- Insulates a heater lead where it leaves a metal can, and passes the can's weight to that lead.
- Distances run outwards along the lead from the heater's vertical axis.
- Lead: 2 mm wire. On one side it turns down from 14.75 mm inwards, at 3 mm centreline radius. It slides 0.2 mm as it heats.
- Ceramic wall: 14.5 to 16.5 mm, with a 3.7 mm round seat that closes in two halves round this part and must keep it from sliding out.
- Can: 5 mm port, its flared edge at 17.9 mm. The part is pushed in through it from outside, along the lead.
- The post clamp starts at 25 mm.
- Load: 0.33 N downwards. A push on the lead must not pry the seat.
- Up to about 1,400 °C at the inner end; 1e-5 mbar.
- One design for both sides, 2,000 a year.

Alumina insulates at this heat, and a short tube suits dry pressing and firing. Only the neck needs a close size, so only the neck is ground.

The tube is 4.5 mm across, 0.25 mm a side inside the port, and 9.5 mm long. It runs from 13.5 to 23 mm, which leaves 2 mm to the clamp. The 2.2 mm bore lets the wire slide.

The neck, 3.6 mm across and 2.4 mm long, lies in the 3.7 mm seat of the 2 mm wall. A 0.7 mm head and the shoulder keep it there, and the small play lets it rock, so it doesn't pry. The load presses on 3.6 × 2 mm, only 0.05 MPa. Radii of 0.15 mm ease the neck's corners.

At the inner end the bending wire dips 1.44 mm below the axis and would foul a plain 1.1 mm radius. A 60° mouth, 3.4 mm across, clears it.

The part in CadQuery (millimetres):

```python
"""Sleeve. Alumina tube that keeps a lead off the can. Its neck is captive between the halves of the ceramic wall's seat,
and can rock there, so that a lead doesn't pry the seat. The mouth at z = 0 clears the wire's bend;
it lies 13.5 mm from the heater's axis, and z runs outwards along the lead."""

import cadquery as cq

SLEEVE_D = 4.5
SLEEVE_EDGE = 0.3
SLEEVE_BORE, SLEEVE_L, MOUTH_D, MOUTH_ANGLE = 2.2, 9.5, 3.4, 60  # bore and inner end
HEAD_L, NECK_D, NECK_L, NECK_R = 0.7, 3.6, 2.4, 0.15
necked = True

sleeve = (
    cq.Workplane("XY")
    .circle(SLEEVE_D / 2)
    .extrude(SLEEVE_L)
    .edges("%CIRCLE")
    .chamfer(SLEEVE_EDGE)
    .faces("<Z")
    .workplane(origin=(0, 0, 0))
    .cskHole(SLEEVE_BORE, MOUTH_D, MOUTH_ANGLE)
)
if necked:
    neck = (
        cq.Workplane("XY", origin=(0, 0, HEAD_L))
        .circle(SLEEVE_D)
        .circle(NECK_D / 2)
        .extrude(NECK_L)
        .edges(cq.selectors.RadiusNthSelector(0))
        .fillet(NECK_R)
    )
    sleeve = sleeve.cut(neck)

result = sleeve
```
